A banjo's drum head is stretched over this ring, which bounds the part that vibrates and passes the pull on to a wooden rim; 2,000 are needed a year, for use indoors and out. Measured from the pot's axis and the rim's top face, the rim has a bore of 125 mm radius and an outside of 136.2 mm radius, which steps out to 139.5 mm at 13.5 mm down. The head is a standard 279.4 mm one, pressed down evenly with 4,560 N; its film must lie 11.8 mm above the rim's top, and at the tail a hanger leans on the ring's outside at 139.5 mm radius, from 9 to 12.5 mm down.

The film needs a narrow, smooth crest and the wood a broad seat, so the section is an inverted V. Its crest is a flat about 1 mm wide, rounded at 2.5 mm on the outside where the film turns down. Two feet rest on the rim; 4,560 N over their 4,790 mm² is about 1 MPa, which wood takes easily across the grain.

A skirt 3.2 mm thick centres the ring with 0.1 mm of play all round. It is 13 mm long, so it gives the hanger its bearing yet stops 0.5 mm short of the rim's step, and the ring always seats on its feet. A hollow about 4 mm deep between the feet saves metal; about 1 kg remains.

I have it gravity die cast in brass, which gives the V and its hollow directly, then turned on the fitting faces and chromed against sweat.

The model, in OpenSCAD:

```openscad
// Tone ring. z = 0 is the upper face of the head's film, 12 mm above the rim's top face; z runs up the pot's axis.

$fn = 96;

FILM = 0.2;
POT_R = 139.5;
RIM_IN = 125;
SKIRT_IN = 136.3;
RIM_TOP = -12;
SKIRT_Z = -25;

CREST_R = 2.5;
CREST_IN = 136;
RING_LIP = -9.5;
RING_HOLLOW = [[129.5, RIM_TOP], [134, -6.5], [134.8, RIM_TOP]];

// Arc of radius r that rounds the corner p on the way from a to b.
function fillet(a, p, b, r) =
    let (
        u = (a - p) / norm(a - p),
        v = (b - p) / norm(b - p),
        half = acos(u * v) / 2,
        centre = p + (u + v) / norm(u + v) * r / sin(half),
        start = p + u * r / tan(half) - centre,
        from = atan2(start[1], start[0]),
        sweep = (180 - 2 * half) * sign(u[1] * v[0] - u[0] * v[1]),
        steps = ceil($fn * abs(sweep) / 360)
    )
    [for (i = [0 : steps])
        let (angle = from + sweep * i / steps)
        centre + r * [cos(angle), sin(angle)]];

module profile() {
    polygon([
        [POT_R, SKIRT_Z],
        each fillet([POT_R, SKIRT_Z], [POT_R, -FILM], [CREST_IN, -FILM], CREST_R),
        [CREST_IN, -FILM],
        [RIM_IN, RING_LIP],
        [RIM_IN, RIM_TOP],
        RING_HOLLOW[0],
        each fillet(RING_HOLLOW[0], RING_HOLLOW[1], RING_HOLLOW[2], 1),
        RING_HOLLOW[2],
        [SKIRT_IN, RIM_TOP],
        [SKIRT_IN, SKIRT_Z],
    ]);
}

rotate_extrude($fn = 360) profile();
```
